- Carries slotted light sensors on the side of a linear module, so that a fitter can shift each one along the travel and lock it.
- Datum: the module's side face.
- The moving flag's middle runs 13.7 mm out from that face. A sensor's slot lies 6.7 mm above its foot.
- Sensor foot: 26 mm long, 8 mm wide, two M3 screws 19 mm apart.
- Up to two sensors on one rail, 30 mm apart; each needs about 80 mm of adjustment when alone.
- Module side: two M3 threads 115 mm apart, 4.5 mm deep.
- Only the sensors' weight and the pull of their leads act on it.
- Needed: 800 a year.

Stepless adjustment asks for a slot along the whole piece, so a constant section fits, extruded in 6063-T6 and sawn to 130 mm.

The flag fixes the height: 13.7 - 6.7 = 7 mm. Within that, a 2 mm floor and 1.5 mm lips leave a channel 3.5 mm high and 6.4 mm wide for a sliding nut. The 3.4 mm slot lets M3 screws through. At 10 mm wide, the rail supports the whole 8 mm foot.

Two M3 screws hold the floor to the module, 7.5 mm from each end. Over them the lips are opened to 6.2 mm, so the heads pass and sit inside the channel. There they also stop the nut from sliding out. With a nut as long as the sensor's foot, about 83 mm of adjustment remains between them.

The part in FreeCAD (millimetres):

```python
"""Sensor rail."""

import FreeCAD as App
import Part
from FreeCAD import Vector

CLEARANCE = {2: 2.4, 3: 3.4, 4: 4.5, 5: 5.5, 6: 6.6}
SENSOR_RAIL = dict(length=130, end=7.5, width=10, height=7, floor=2, lip=1.5, room=6.4, slot=3.4)


def mirrored(half):
    """A whole outline from its right half."""
    return half + [(-y, z) for y, z in reversed(half)]


def drill(shape, points, d, depth):
    holes = [Part.makeCylinder(d / 2, depth, p, Vector(0, 0, -1)) for p in points]
    return shape.cut(holes)


def sensor_rail_section():
    r = SENSOR_RAIL
    return mirrored([
        (r["width"] / 2, 0),
        (r["width"] / 2, r["height"]),
        (r["slot"] / 2, r["height"]),
        (r["slot"] / 2, r["height"] - r["lip"]),
        (r["room"] / 2, r["height"] - r["lip"]),
        (r["room"] / 2, r["floor"]),
    ])


r = SENSOR_RAIL
length = r["length"]

points = [Vector(-length / 2, y, z) for y, z in sensor_rail_section()]
section = Part.Face(Part.makePolygon(points + points[:1]))
rail = section.extrude(Vector(length, 0, 0))

screw_x = length / 2 - r["end"]
screws = [Vector(x, 0, r["height"]) for x in (-screw_x, screw_x)]
rail = drill(rail, screws, r["room"] - 0.2, r["lip"])
rail = drill(rail, screws, CLEARANCE[3], r["height"])

result = rail.removeSplitter()
Part.show(result)
```
